This part closes the battery tray of a wheelchair from above and carries the sliding seat. x runs forward from the rear axle, y from the middle; heights are from the tray's flange tops.

- Flanges: y 152 to 181 on both sides, x −85 to 414, with M6 nuts at x −12, 200, 395, y ±170.
- Two seat rails, 400 long, at y ±120: M6 at x 58, 178, 298, 418.
- Actuator foot: M8 at (18, 0), pushing up to 1,000 N along x.
- Actuator guard, M6 screws: x 0 and 140, y −37 and 75. Bin, M6 screws: (−62, ±110). Neither can be reached from below.
- Cable grommet for a 16 mm hole: (12, 48).

Rider and seat weigh 1,130 N, at x 250 with the seat back; it slides 150 forward. The battery cover's rim, at x 429 and y ±181, ends 22 below the flanges; rain must not run in there. Seat ribs pass 7 above the flanges at y ±155. It lifts off for battery changes. 500 a year.

Everything bolts to one level, so the deck is a flat sheet with a skirt: 3 mm 5052-H32, laser cut, folded at the front and both sides, and powder coated. Aluminium keeps the unit light to lift.

The rails stand only 32 mm inboard of the tray walls. Each side's 565 N bends the sheet with 18 N m. Spread over 200 mm of stiff rail, that is 18,100 / 300 = 60 MPa. With the seat slid forward the weight stands at x 400, 162 mm ahead of the rails' middle. The front end of each rail then presses with 565 / 400 × (1 + 6 × 162 / 400) = 4.8 N/mm, and the sheet there sees 4.8 × 32 × 6 / 3² = 102 MPa, against a yield of at least 160. A rider on the seat's front edge loads the front of the deck harder; the folded skirt stiffens it there, but a test must settle it. At 3 mm the deck also leaves 4 mm under the seat ribs.

The skirt reaches 36 mm below the flange tops, 14 mm past the battery cover's rim, so water drips off outside it. It stands at y ±188 and x 439, clear of rim and flanges. At the front corners the folds meet with a 0.5 mm gap and have bend reliefs.

Guard and bin get pressed-in nuts, because their screws go in from above. The other fixings have plain clearance holes.

The model, in CadQuery:

```python
"""Deck. x forward from the rear axle, y to the rider's left, z up from the ground: the tray's flange tops lie at z 367."""

import cadquery as cq

SIDES = -1, 1
CLEAR = {3: 3.4, 4: 4.5, 5: 5.5, 6: 6.6, 8: 9, 10: 11}
SHEET = 3
BEND_R = 4
TRAY_TOP = 367
DECK_SCREWS = [(x, s * 170) for s in SIDES for x in (-12, 200, 395)]
PLUG_WAY_D = 16
DECK_Z, DECK_BACK, DECK_FRONT, DECK_Y, SKIRT_Z = TRAY_TOP + SHEET, -102, 439, 188, 331
DECK_WAY = (12, 48)
RAIL_Y = 120
RAIL_X = 38
RAIL_L = 400
RAIL_PITCH = 60
GUARD_Y = (-24, 62)
GUARD_FOOT = 22
ACTUATOR_X = 18
BIN_SCREWS = [(-62, s * 110) for s in SIDES]


def block(x, y, z):
    """A box between the limits x, y and z."""
    return cq.Workplane("XY", origin=(x[0], y[0], z[0])).box(x[1] - x[0], y[1] - y[0], z[1] - z[0], centered=False)


CLINCH_HOLE = 8.7
RAIL_HOLES = range(20, RAIL_L, RAIL_PITCH)
RAIL_SCREWS = [(RAIL_X + x, s * RAIL_Y) for s in SIDES for x in RAIL_HOLES[::2]]
GUARD_SCREWS = [(x, y + s * (GUARD_FOOT - 9)) for x in (0, 140) for y, s in zip(GUARD_Y, SIDES)]

OUTER_R = BEND_R + SHEET
RELIEF = OUTER_R + 2

# Sheet folded down at both sides
sides = (
    cq.Workplane("YZ", origin=(DECK_BACK, 0, 0))
    .moveTo(-DECK_Y, SKIRT_Z)
    .lineTo(-DECK_Y, DECK_Z - OUTER_R)
    .tangentArcPoint((OUTER_R, OUTER_R))
    .lineTo(DECK_Y - OUTER_R, DECK_Z)
    .tangentArcPoint((OUTER_R, -OUTER_R))
    .lineTo(DECK_Y, SKIRT_Z)
    .lineTo(DECK_Y - SHEET, SKIRT_Z)
    .lineTo(DECK_Y - SHEET, DECK_Z - OUTER_R)
    .tangentArcPoint((-BEND_R, BEND_R))
    .lineTo(-DECK_Y + OUTER_R, TRAY_TOP)
    .tangentArcPoint((-BEND_R, -BEND_R))
    .lineTo(-DECK_Y + SHEET, SKIRT_Z)
    .close()
    .extrude(DECK_FRONT - DECK_BACK - RELIEF)
)

# Sheet folded down at the front, with the corners open
front = (
    cq.Workplane("XZ")
    .moveTo(DECK_FRONT - 30, DECK_Z)
    .lineTo(DECK_FRONT - OUTER_R, DECK_Z)
    .tangentArcPoint((OUTER_R, -OUTER_R))
    .lineTo(DECK_FRONT, SKIRT_Z)
    .lineTo(DECK_FRONT - SHEET, SKIRT_Z)
    .lineTo(DECK_FRONT - SHEET, DECK_Z - OUTER_R)
    .tangentArcPoint((-BEND_R, BEND_R))
    .lineTo(DECK_FRONT - 30, TRAY_TOP)
    .close()
    .extrude(DECK_Y - RELIEF, both=True)
)

# square corners with bend reliefs
part = sides.union(front).union(
    block((DECK_FRONT - SHEET, DECK_FRONT), (-DECK_Y + 0.5, DECK_Y - 0.5), (SKIRT_Z, DECK_Z - RELIEF))
)
for s in SIDES:
    part = part.union(
        block(
            (DECK_FRONT - 10, DECK_FRONT - SHEET - 0.5),
            sorted((s * DECK_Y, s * (DECK_Y - SHEET))),
            (SKIRT_Z, DECK_Z - RELIEF),
        )
    )

result = (
    part.copyWorkplane(cq.Workplane("XY", origin=(0, 0, DECK_Z)))
    .pushPoints(DECK_SCREWS + RAIL_SCREWS)
    .hole(CLEAR[6], SHEET)
    .pushPoints([(ACTUATOR_X, 0)])
    .hole(8.3, SHEET)
    .pushPoints(BIN_SCREWS + GUARD_SCREWS)
    .hole(CLINCH_HOLE, SHEET)
    .pushPoints([DECK_WAY])
    .hole(PLUG_WAY_D, SHEET)
)
```
